- Sets the distance between two ball bearings, 15 × 28 × 7 mm, in the shoulder joint of a worn arm support; the elbow uses the same part.
- Housing bore: 27.985 mm, at most 36 mm deep for both bearings and this part.
- It bears on the outer rings only. Their flat faces are 1.4 mm wide, measured in from the 28 mm diameter.
- Worst load, all in one direction: 810 N acting 9.5 mm outside the middle of the first bearing, and 70 N acting 95 mm outside it.
- Static rating of each bearing: about 2.2 kN.
- 20 a year.

The load overhangs the bearings, so their spread decides how hard the first one is pressed. Side by side, with centres 7 mm apart, it would carry 810 × 16.5 / 7 + 70 × 102 / 7 = 2,900 N, over its rating. An 18 mm spacer puts the centres 25 mm apart, and the load drops to 810 × 34.5 / 25 + 70 × 120 / 25 = 1,450 N. The stack is then 32 mm deep, within the 36 allowed.

The ring is turned from 6061 rod and faced to length. Its outside is 27.9 mm, so it slides into the bore without a press. The 1.2 mm wall stays on the outer rings' faces and clear of the parts that turn. Small 0.2 mm chamfers on the outer edges help it in.

CAD program (build123d, mm):

```python
"""Bearing spacer. It stands between the outer rings."""

import math
from build123d import *

BEARING = (15, 28, 7)
SPACER_LENGTH = 18


def course(points, shift=0.0, closed=False):
    """Lines and arcs through corners (x, y) or (x, y, radius), moved to the left by shift."""
    spots, marks, edges = [Vector(*p[:2]) for p in points], [], []
    for i, spot in enumerate(spots):
        ways = [(b - a).normalized() for a, b, there in ((spots[i - 1], spot, closed or i > 0), (spot, spots[(i + 1) % len(spots)], closed or i + 1 < len(spots))) if there]
        turn = math.atan2(ways[0].cross(ways[-1]).Z, ways[0].dot(ways[-1]))
        radius = points[i][2] if len(points[i]) > 2 else 0
        lefts = [Vector(-w.Y, w.X) for w in (ways[0], (ways[0] + ways[-1]).normalized(), ways[-1])]
        centre = spot + lefts[1] * math.copysign(radius / math.cos(turn / 2), turn)
        marks.append([centre + left * (shift - math.copysign(radius, turn)) for left in lefts])
    for i, (first, middle, last) in enumerate(marks):
        if (last - first).length > 1e-6:
            edges.append(Edge.make_three_point_arc(first, middle, last))
        ahead = marks[(i + 1) % len(marks)][0]
        if (closed or i + 1 < len(marks)) and (ahead - last).length > 1e-6:
            edges.append(Edge.make_line(last, ahead))
    return edges


def facing_up(edges):
    face = Face(Wire(edges))
    return face if face.normal_at().Z > 0 else -face


def outline(points):
    """A closed sketch through corners, each rounded by its third number."""
    return facing_up(course(points, closed=True))


def half_section(points):
    """A section (radius, z) to revolve about z."""
    return Plane.XZ * outline(points)


r = BEARING[1] / 2 - 0.05
with BuildPart() as part:
    revolve(half_section([(r - 1.2, 0), (r - 0.2, 0), (r, 0.2), (r, SPACER_LENGTH - 0.2), (r - 0.2, SPACER_LENGTH), (r - 1.2, SPACER_LENGTH)]), Axis.Z)

result = part.part
```
